- Finger lever of an over-centre clamp on a glass jar. Datum: its pivot line, lever shut; x toward the jar's axis, which is 36.1 mm away, z up.
- Pivot: two fixed eyes, 2.6 mm bore, 13.4 mm over their outer faces. The lever must go into them and stay there.
- It pulls a latch loop with two inward 1.6 mm pins, their legs 21 mm apart and ends 5 mm apart. Shut, these pins lie at x 4.1, z −8.8 mm.
- The loop pulls toward x 3.3, z 19.2 mm with 40 N when shut and about 80 N at dead centre.
- The jar's body has a 33.2 mm radius. Its shoulder narrows from z −19.6 mm to a 28.6 mm radius at z −6.1 mm, and is the only stop available.
- Opening: under 15 N at the finger; survive 20 N. Leave room for a fingertip.
- Stay within 60 mm of the jar's axis.
- Wet hands, dishwasher, 500,000 a year.

Shut, the loop's pull passes 3.8 mm inside the pivot and holds the lever closed. With the tip 34 mm from the pivot, it takes 40 × 3.8 / 34 = 4.5 N to start it open.

The lever is one 1.6 mm stainless spring wire, formed from coil and tumbled. Its ends turn inward as pins for the eyes, and its legs are 16 mm apart, 0.5 mm clear of the eyes on each side. The pins spring in, so there is no rivet.

Each leg winds into a coil with a 2.8 mm bore for the loop's pin. The coils also land on the jar's shoulder as the stop.

Below them the legs close to a narrow V, and the last 7 mm kick out at 50 degrees from the vertical. That leaves 13 mm between tip and glass for a finger.

A 20 N pull puts 10 N on each leg, up to 29 mm from the far side of the coil: 10 × 29 / 0.40 = 725 MPa, and about 1,000 MPa at the inside of the coil's curve. Hard-drawn spring wire takes that; soft wire would not.

The part in FreeCAD (millimetres):

```python
"""Lever."""

import FreeCAD as App
import Part
from FreeCAD import Vector
from math import cos, radians, sin, tan

BAND_WIRE, WIRE = 1.8, 1.6  # the pivot's eyes; lever and latch loop
BEND_R = 2.0
EASY_R = 4.0
EYE_R, EYE_GAP = 2.2, 0.3
SIDE_STEP = BAND_WIRE + 0.4  # between wires that swing past each other
EYE_Y = 5.8
CRANK_LEG, CRANK_TILT = 10.0, 11
ARM, ARM_TILT, ARM_ROOT, KNEE_Y = 20.5, 23, 3.0, 3.2
TIP, TIP_TILT, TIP_Y = 7.0, 50, 2.0
PIN_END_Y = 2.5
LEVER_Y = EYE_Y + SIDE_STEP


def way(angle):
    """Unit vector in the side view, counted from +x toward +z."""
    return Vector(cos(radians(angle)), 0, sin(radians(angle)))


def at_y(point, y):
    return Vector(point.x, y, point.z)


COIL = way(CRANK_TILT - 90) * CRANK_LEG + way(CRANK_TILT) * EYE_R


def spline(points, start_way, end_way):
    """Smooth cubic through evenly spaced points, with the given unit tangents at its ends."""
    last = len(points) - 1
    step = points[0].distanceToPoint(points[1])
    inner = range(1, last)
    slopes = [start_way * step, *((points[k + 1] - points[k - 1]) * 0.5 for k in inner), end_way * step]
    for _ in range(40):  # settles the slopes until the curvature is continuous
        for k in inner:
            slopes[k] = ((points[k + 1] - points[k - 1]) * 3 - slopes[k - 1] - slopes[k + 1]) * 0.25
    poles = [
        points[0],
        points[0] + slopes[0] * (1 / 3),
        *(points[k] * 2 - points[k + 1] + (slopes[k] * 2 + slopes[k + 1]) * (1 / 3) for k in inner),
        points[last] - slopes[last] * (1 / 3),
        points[last],
    ]
    curve = Part.BSplineCurve()
    curve.buildFromPolesMultsKnots(
        poles, [4, *(1 for k in inner), 4], [step * k for k in range(last + 1)], False, 3
    )
    return curve


def eye(centre, start, turn, wire):
    """An eye wound from the angle start toward the middle plane; both its legs leave square to its axis."""
    angles = [turn * k / 16 for k in range(17)]
    points = [centre + way(start + a) * EYE_R - Vector(0, (wire + EYE_GAP) * a / 360, 0) for a in angles]
    return spline(points, way(start + 90), way(start + turn + 90))


def bent(points, radii):
    """Straight legs through the points, with an arc of the given radius at each inner corner."""
    edges = []
    start = points[0]
    for before, corner, after, radius in zip(points, points[1:], points[2:], radii):
        back = (before - corner).normalize()
        ahead = (after - corner).normalize()
        half_angle = back.getAngle(ahead) / 2
        reach = radius / tan(half_angle)
        arc_start = corner + back * reach
        arc_middle = corner + (back + ahead).normalize() * (radius / sin(half_angle) - radius)
        arc_end = corner + ahead * reach
        edges.append(Part.LineSegment(start, arc_start).toShape())
        edges.append(Part.Arc(arc_start, arc_middle, arc_end).toShape())
        start = arc_end
    edges.append(Part.LineSegment(start, points[-1]).toShape())
    return edges


def both_sides(half):
    """The half and its mirror image, joined by one straight leg across the middle plane."""
    *side, last = half
    start = last.Vertexes[0].Point
    middle = Part.LineSegment(start, at_y(start, -start.y)).toShape()
    mirrored = [edge.mirror(Vector(0, 0, 0), Vector(0, 1, 0)) for edge in reversed(side)]
    return Part.Wire([*side, middle, *mirrored])


def lever_path():
    """Pivot pin, crank, coil for the latch loop, arm and finger tip, on each side."""
    arm = way(-90 - ARM_TILT)
    coil = eye(at_y(COIL, LEVER_Y), 180 + CRANK_TILT, 360 - CRANK_TILT - ARM_TILT, WIRE)
    coil_start, coil_end = coil.StartPoint, coil.EndPoint
    crank = bent([Vector(0, PIN_END_Y, 0), Vector(0, LEVER_Y, 0), coil_start], [BEND_R])
    knee = at_y(coil_end + arm * ARM, KNEE_Y)
    tip = knee + way(-90 - TIP_TILT) * TIP
    finger = bent(
        [coil_end, coil_end + arm * ARM_ROOT, knee, at_y(tip, TIP_Y), at_y(tip, 0)],
        [EASY_R, EASY_R, BEND_R],
    )
    return both_sides([*crank, coil.toShape(), *finger])


path = lever_path()
profile = Part.Wire([Part.Circle(Vector(0, PIN_END_Y, 0), Vector(0, 1, 0), WIRE / 2).toShape()])

result = path.makePipeShell([profile], True, False)
Part.show(result)
```
